This is the soft cover on the palm-side handle of a pair of pruning shears. The handle is painted cast aluminium, 14 mm thick (Z ±7) with rounded edges.

With the pivot at the origin and X towards the hand, its outline has these corners (X, Y, radius): (51, 6.1, 100), (67, 6.5, 40), (108.5, 18.5, 100), (141, 12.5, 5), (146, 18.5, 2.5), (111, 26, 95), (58, 14, 13), (49, 34.5, 2). The last is a horn for the web of the thumb. The −Z face has a slot about 3.3 mm wide at its mouth and 6.8 deep, from (52.5, 14.5) to (64, 11).

Cover the handle from the horn to its end. Leave free the steel jaw in its +Z face, which reaches X = 49 between Y = 13 and 24, and the return spring under it, which reaches X = 45. The palm pushes with 200 N, often wet and muddy. The cover must not creep off. We need 200,000 a year, and the works has no dipping line.

Without a dipping line, the cover is TPE moulded straight over the finished handle. That also saves pushing a sleeve over the horn and the bends.

The wall is 1.2 mm all round, following the handle's own shape, so it fills evenly outside the slot and adds only 2.4 mm to the thickness in the hand. The end of the handle is closed over.

Two things stop it from creeping: the bends of the shank, and the slot in the far face, which the TPE fills to its full depth as a key. The front edge follows one line across the handle, at about X = 47 to 50, so the mould has a definite place to shut off.

The model, in CadQuery:

```python
"""Hook grip."""

from math import atan2, copysign, cos, degrees, radians, tan
import cadquery as cq

HANDLE_T, DRAFT = 14, 3
CROWN = [(0, 0), (0.3, 0.025), (0.6, 0.14), (0.85, 0.42), (1, 1)]  # the edge's section, in shares of the half thickness and of the edge's width
TAIL_X, TAIL_ROUND = 140, 3  # the two corners beyond TAIL_X draw back toward the faces, which rounds the end
BEDDING = 0.2  # the handles stand so much closer at the spring once the tangs have bedded in their pockets
SEAT_Y = 6 + BEDDING / 2
HOOK_HANDLE = ((21.5, SEAT_Y, 1.5, 0.7), (51, SEAT_Y, 100, 0.7), (67, 6.5, 40, 2), (108.5, 18.5, 100, 3), (141, 12.5, 5, 2.2), (146, 18.5, 2.5, 1.7),
               (111, 26, 95, 3), (58, 14, 13, 2.5), (49, 34.5, 2, 1), (25, 24.5, 2, 0.7), (25.5, 12, 8, 0.7))
HOOK_CORE = ((52.5, 14.5), (64, 11))
CORE_W, CORE_DEPTH, CORE_R, CORE_DRAFT = 3.4, 6.8, 0.8, 4
GRIP_T = 1.2
HOOK_DIP = [(45, 1, 1), (51, 18.5, 18), (48, 31.5, 3), (55, 37, 1)]


def directions(points, k):
    """The directions of the sides that reach and leave corner k."""
    return (points[k] - points[k - 1]).normalized(), (points[(k + 1) % len(points)] - points[k]).normalized()


def outline(corners, z=0):
    """The closed line through corners (x, y, radius), at height z."""
    points = [cq.Vector(*c[:2]) for c in corners]
    line = cq.Workplane("XY", origin=(0, 0, z))
    for k, p in enumerate(points):
        u, v = directions(points, k)
        radius, half = corners[k][2], u.getAngle(v) / 2
        start = p - u * (radius * tan(half))
        middle = p + (v - u).normalized() * (radius * (1 / cos(half) - 1))
        end = p + v * (radius * tan(half))
        line = line.lineTo(start.x, start.y) if k else line.moveTo(start.x, start.y)
        line = line.threePointArc((middle.x, middle.y), (end.x, end.y))
    return line.close()


def inset(corners, depths):
    """The same corners, each moved inward by its depth."""
    points, moved = [cq.Vector(*c[:2]) for c in corners], []
    for k, depth in enumerate(depths):
        u, v = directions(points, k)
        p = points[k] + cq.Vector(0, 0, 1).cross(u + v) * (depth / (1 + u.dot(v)))
        moved.append((p.x, p.y, corners[k][2] - depth * copysign(1, u.cross(v).z)))
    return moved


def drawn_back(corners, at_tail, distance):
    """The two corners of a handle's end, each moved back along its side."""
    first, moved = at_tail.index(True), list(corners)
    for k, neighbour in ((first, first - 1), (first + 1, first + 2)):
        p = cq.Vector(*corners[k][:2])
        p += (cq.Vector(*corners[neighbour][:2]) - p).normalized() * distance
        moved[k] = (p.x, p.y, corners[k][2])
    return moved


def handle_body(corners, skin=0):
    """A handle with drafted, rounded sides, parted on Z = 0; with a skin, the outside of its grip."""
    levels = []
    for rise, share in CROWN:
        z = rise * (HANDLE_T / 2 + skin)
        level = inset(corners, [(c[3] + skin) * share + z * tan(radians(DRAFT)) - skin for c in corners])
        levels.append(outline(drawn_back(level, [c[0] > TAIL_X for c in corners], TAIL_ROUND * share), z).val())
    return cq.Workplane(obj=cq.Solid.makeLoft(levels)).mirror("XY", union=True)


def core(ends):
    """The drafted slot between two points of a handle's far face."""
    start, end = (cq.Vector(*p) for p in ends)
    along, middle = end - start, (start + end) * 0.5
    return (
        cq.Workplane("XY", origin=(middle.x, middle.y, -HANDLE_T / 2 - 1))
        .slot2D(along.Length + CORE_W, CORE_W, degrees(atan2(along.y, along.x)))
        .extrude(CORE_DEPTH + 1, taper=CORE_DRAFT)
        .faces(">Z")
        .edges()
        .fillet(CORE_R)
    )


def grip_body(corners, dip):
    end = max(c[0] for c in corners) + 5
    return (
        outline([*dip, (end, dip[-1][1], 1), (end, dip[0][1], 1)])
        .extrude(HANDLE_T, both=True)
        .intersect(handle_body(corners, GRIP_T))
    )


result = grip_body(HOOK_HANDLE, HOOK_DIP).cut(handle_body(HOOK_HANDLE).cut(core(HOOK_CORE)))
```
